In the open well of a robot's column the cable harness makes a loop that flexes as the column turns, and this piece holds the loop's far end. It sits on a level pad, 70 x 28 mm, with two M6 threads 44 mm apart; the point midway between them is the datum. The 28 mm conduit must pass straight down 45 mm in from the thread line and 4 mm to one side, in a rubber grommet that snaps into a 34 mm hole and has a 3 mm groove. Allow 100 N up or down from the harness. The well may be wet, and 600 pieces a year are enough.

Pad and conduit ask for the same level plane, so a flat plate does the job without a bend. It is laser-cut from 3 mm S235, which fits the grommet's groove. Bare S235 would rust in a wet well, so the plate is deburred and painted.

The plate is 70 mm wide, like the pad, and 84 mm long: 14 mm behind the thread line, to the pad's edge, and 70 mm in front. That leaves 8 mm of steel beyond the 34 mm hole and at least 14 mm beside it. The corners are rounded by 12 mm, since cables move nearby.

The conduit hangs 31 mm beyond the pad's edge. There 100 N downward bends the plate with 3.1 N m, and 70 x 3² / 6 = 105 mm³ gives 30 N/mm². An upward pull is held only at the screws, 45 mm from the conduit: 4.5 N m on (70 - 2 x 6.6) x 3² / 6 = 85 mm³ gives 53 N/mm², still far below the 235 N/mm² at which S235 yields. Two 6.6 mm holes take the M6 screws; with two, the plate can't swing round when the loop tugs sideways.

The part in build123d (millimetres):

```python
"""Well bracket."""

from build123d import *

METRIC = {3: (0.5, 5.5, 2.5, 3.4, 6.5), 4: (0.7, 7, 3, 4.5, 8), 5: (0.8, 8.5, 4, 5.5, 10), 6: (1, 10, 5, 6.6, 11), 8: (1.25, 13, 6, 9, 15),
          10: (1.5, 16, 8, 11, 18), 12: (1.75, 18, 10, 13.5, 20), 16: (2, 24, 14, 17.5, 26)}
SHEET = 3
MAIN_CONDUIT = 28
WELL_CLAMP_SPOTS = [(-22, 0), (22, 0)]
WELL_EYE = (-4, 45)  # where the harness passes the well's bracket

with BuildPart() as part:
    with BuildSketch():
        with Locations((0, 28)):
            RectangleRounded(70, 84, 12)
        with Locations(*WELL_CLAMP_SPOTS):
            Circle(METRIC[6][3] / 2, mode=Mode.SUBTRACT)
        with Locations(WELL_EYE):
            Circle(MAIN_CONDUIT / 2 + 3, mode=Mode.SUBTRACT)
    extrude(amount=SHEET)

result = part.part
```
